Four arms carry a mower deck from two cross shafts, and swing together to set the cutting height.

- The shaft is 12.6 mm in diameter. A collar of 20.6 mm diameter, pinned to the shaft, turns the arm.
- At its far end the arm pivots on a steel sleeve of 12 mm diameter, with 6.4 mm between the sleeve's flange and its washer.
- The shaft swings the arm from 50° to 140° from upright. That must move the deck by at least 75 mm.
- The deck weighs 324 N, and all four arms together may ask no more than 25 N·m of the shafts.
- Bumps load each arm with 250 N vertically; side slopes add 50 N across it.
- Works outdoors, 400 arms a year.

Travel and torque fix the length between them. Over this swing the deck moves 1.41 times the arm's length, so 75 mm needs at least 53 mm. The torque limit allows 25 / 324 = 77 mm. I take 62 mm, which gives 87 mm of travel for 20 N·m.

The arm is a flat link, laser-cut from 4.76 mm S235 and welded to its collar. That thickness leaves 1.6 mm of side play on the 6.4 mm sleeve, so small errors between the four arms don't bind the deck.

It is 25.4 mm wide. At the shaft hole, the weakest section, 250 N at 62 mm gives 15,500 / 443 = 35 MPa. The side load on the same section gives 50 × 62 / 47 = 66 MPa.

The shaft hole is 13 mm, because the collar does the locating. The pivot hole is 12.4 mm, so the arm turns freely on the sleeve.

The model, in OpenSCAD:

```openscad
// Lift arm.

$fn = 96;

FLAT = 4.76;
LIFT_D = 12.6;
LINK_W = 25.4;
ARM_L = 62;
SLEEVE_D = 12;
PIVOT_HOLE = SLEEVE_D + 0.4;
CORNER_R = 9;
eps = 0.01;

module bar(length, first, second) {
    difference() {
        translate([0, length / 2, -FLAT / 2])
            linear_extrude(FLAT)
                offset(r = CORNER_R)
                    square([LINK_W - 2 * CORNER_R, length + LINK_W - 2 * CORNER_R], center = true);
        cylinder(d = first, h = FLAT + 2 * eps, center = true);
        translate([0, length, 0])
            cylinder(d = second, h = FLAT + 2 * eps, center = true);
    }
}

bar(length = ARM_L, first = LIFT_D + 0.4, second = PIVOT_HOLE);
```
